In a rack drive, the motor's mounting plate slides on slotted holes until pinion and rack mesh correctly, and is then clamped. Design the fixed abutment for the M6 screw that pushes it there. It is held by two M8 screws, 150 mm apart, in the same face that the plate lies on. The plate is 15 mm thick, and its edge runs parallel to the line through those screws, 20 mm away; the adjusting screw must press on the middle of that edge. At the drive's peak the teeth push back with 3.1 kN, which the abutment should survive even if the clamping slips. Eighty are needed a year.

This is a small beam on two screws with a load in the middle: 3.1 kN × 150 / 4 = 116 N m. The weakest section is at the M6 hole, where 9 mm of the 15 mm thickness remains over a depth of 20 mm. Its section modulus is 600 mm³, so the stress is 194 N/mm², under the 235 at which S235 yields.

A piece of 20 × 15 bar sawn to 180 mm does this with three holes, and it is blackened. The 15 mm thickness equals the plate's, so a thread at mid-height meets the middle of its edge. The thread runs through the full 20 mm. Between bar and plate 10 mm stay free for adjustment, and a lock nut fits on the outer side.

The part in CadQuery (millimetres):

```python
"""Jack bar."""

import cadquery as cq

CLEAR = {4: 4.5, 5: 5.5, 6: 6.6, 8: 9, 10: 11, 12: 13, 16: 18}
DRIVE_GRID = (150, 90)
JACK_BAR = (180, 20, 15)

result = (
    cq.Workplane("XY")
    .box(*JACK_BAR, centered=(True, True, False))
    .faces(">Z")
    .workplane(centerOption="CenterOfBoundBox")
    .rarray(DRIVE_GRID[0], 1, 2, 1)
    .hole(CLEAR[8])
    .faces("<Y")
    .workplane(centerOption="CenterOfBoundBox")
    .hole(6)
)
```
